At the top of a robot's wash lance one part both carries the water and turns the nozzle head. Measured down from its upper end, it seats 13 mm deep in a swivel's fitting for 14 mm tube, passes a gearmotor's 14 mm hollow output whose collar lies at 15 to 25 mm with an M5 set screw at 20 mm, leaves the gearbox at 76 mm, and ends at 267 mm, the last 21 mm inside another 14 mm fitting. The water is at 210 bar and 18 l/min, and the motor gives 10 N m, 20 at its peak, for endless turning in spray. Both fittings seal on the outside, and 20 are made a year.

Both fittings and the motor's bore ask for 14 mm outside, so a length of seamless tube does everything with one sawing cut, one milling cut and some polishing. Drawn tube may be 0.1 mm over size, and the motor's bore is 14.02 mm, so the upper 76 mm is polished until it slides through the bore from below. Stainless 304 suits the spray.

The wall is 3 mm, because the set screw needs metal to bear on. A flat 10 mm long and 1 mm deep is milled for it, centred 20 mm from the top, so the drive does not rely on the screw's grip alone. Whether one M5 screw stands the 20 N m peak is to be tested. Under the flat 2 mm of wall is left. Taken as a tube of 12 mm outside, that sees 21 × (36 + 16)/(36 − 16) = 55 MPa at 210 bar. The peak torque adds about 73 MPa of shear, taken on the same 12 mm tube.

The flat begins 15 mm down, 2 mm below the swivel's fitting, so the round surface that the fitting seals on stays whole. The 8 mm bore passes 18 l/min at 6 m/s.

The part in CadQuery (millimetres):

```python
"""Drive tube."""

import cadquery as cq

SMALL = (28, 50, 20, 45, 130, 5, 20, 32)
WATER_D = 14
NOZZLE_PLATE_Z = -100
UNION_Z = (-292, -835)
WATER_WALL, FLAT_Z, FLAT = 3, NOZZLE_PLATE_Z + SMALL[1] + 6, (10, 1)  # the flat's length and depth
WATER_TOP = -24


def round_tube(diameter, wall, z0, z1):
    return (
        cq.Workplane("XY", origin=(0, 0, z0))
        .circle(diameter / 2)
        .circle(diameter / 2 - wall)
        .extrude(z1 - z0)
    )


def make_drive_tube():
    """The water tube's upper length, which the nozzle gearmotor turns by a flat.
    Z points up, and z = 0 lies 24 mm above the tube's upper end."""
    flat = (
        cq.Workplane("XY")
        .box(WATER_D, 2 * WATER_D, FLAT[0])
        .translate((FLAT[1] - WATER_D, 0, FLAT_Z))
    )
    return round_tube(WATER_D, WATER_WALL, UNION_Z[0] + 1, WATER_TOP).cut(flat)


result = make_drive_tube()
```
